Six identical pins hang a toy robot's two legs on its pelvis: per leg, one for the thigh, one for a link and one for a spring. 360,000 a year.

Distances are x, from the robot's middle plane outward.
- Moving leg parts turn on the pin between x = 34 and 46, in holes of 4.14 to 4.4 mm, and must not come off outward.
- Beyond x = 46 there is room 7.4 mm across and 1.4 mm long.
- The pelvis's wall, x = 31.7 to 33.5, has a 4 mm seat.
- Two pelvis ribs at x = 23 and 15, 1.5 mm thick at their free edge and up to 1.77 mm where they hold the pin, have seats 3.2 mm wide. They are open on one side, so the pin is laid in from there, and they must hold it lengthwise.
- Load: 160 N across the pin at x = 44 when a child forces a boot.

The load hangs outside the pelvis: 160 N, 10.5 mm beyond the wall, makes 1,680 N mm. On a 4 mm pin that is 267 MPa. Soft wire would be near bending, so the pin is bolt steel, hardened and tempered, and zinc-coated.

At this number, cold heading suits it. One blow forms a head 7 mm across and 1.2 mm high, which fits the room beyond x = 46 and keeps the moving part on. The shank is 34.5 mm long below the head.

Two grooves are rolled in before hardening, 23 and 31 mm from the head. They are 3.2 mm across and 1.9 mm wide, so the ribs, up to 1.77 mm thick there, drop in with at least 0.13 mm to spare and then lock the pin lengthwise without clips. Some 2.5 mm of shank remains beyond the last groove to pull against its rib. The tip has a 0.4 mm chamfer to find the holes.

CAD program (build123d, mm):

```python
"""Leg pin. z points outward along the pin; z = 0 is under the head, at x = 46 on the robot."""

import math
from build123d import *

LEG_X = 52
LINK_PLANE = -10
LINK_T = 4
PIN_D, PIN_LONG, PIN_HEAD, PIN_GROOVE, PIN_RIBS = 4, 34.5, (7, 1.2), (3.2, 1.9), (15, 23)


def grown(points, by):
    """A polygon with every side moved outward."""
    way = math.copysign(1, sum(a[0] * b[1] - a[1] * b[0] for a, b in zip(points, (*points[1:], points[0]))))
    out = []
    for a, b, c in zip((points[-1], *points), points, (*points[1:], points[0])):
        p, q = (Vector(b[:2]) - Vector(a[:2])).normalized(), (Vector(c[:2]) - Vector(b[:2])).normalized()
        k = way * by / (1 + p.dot(q))
        out.append((b[0] + k * (p.Y + q.Y), b[1] - k * (p.X + q.X), *b[2:]))
    return tuple(out)


def outline(points, z=0, by=0):
    """A closed wire through corners (x, y) or (x, y, radius), moved outward by `by`."""
    moved = [Vector(p[0], p[1], z) for p in grown(points, by)]
    way = math.copysign(1, sum(a.cross(b).Z for a, b in zip(moved, moved[1:] + moved[:1])))
    turns = []
    for a, b, c, given in zip(moved[-1:] + moved, moved, moved[1:] + moved[:1], points):
        p, q = (b - a).normalized(), (c - b).normalized()
        radius, half = given[2] + by * math.copysign(1, way * p.cross(q).Z) if given[2:] else 0, math.radians(p.get_angle(q) / 2)
        turns.append([b - p * radius * math.tan(half), b + (q - p).normalized() * radius * (1 / math.cos(half) - 1), b + q * radius * math.tan(half)] if radius else [b])
    edges = []
    for here, there in zip(turns, turns[1:] + turns[:1]):
        edges += [Edge.make_three_point_arc(*here)] if here[1:] else []
        edges.append(Edge.make_line(here[-1], there[0]))
    return Wire(edges)


def turned(profile, at=(0, 0)):
    """A profile of (radius, z) or (radius, z, corner radius) turned about an axis along z."""
    return Pos(at) * Solid.revolve(Plane.XZ * Face(outline(profile)), 360, Axis.Z)


def groove_spans():
    """Where the pelvis's ribs meet a leg pin, from under its head."""
    middles = [x - (LEG_X + LINK_PLANE + LINK_T) for x in PIN_RIBS[::-1]]
    return [(middle - PIN_GROOVE[1] / 2, middle + PIN_GROOVE[1] / 2) for middle in middles]


r, neck, (head, high) = PIN_D / 2, PIN_GROOVE[0] / 2, PIN_HEAD
grooves = [corner for low, up in groove_spans() for corner in ((r, up), (neck, up), (neck, low), (r, low))]
with BuildPart() as pin:
    add(turned(((0, high), (head / 2, high, 0.3), (head / 2, 0), (r, 0), *grooves, (r, 0.4 - PIN_LONG), (r - 0.4, -PIN_LONG), (0, -PIN_LONG))))

result = pin.part
```
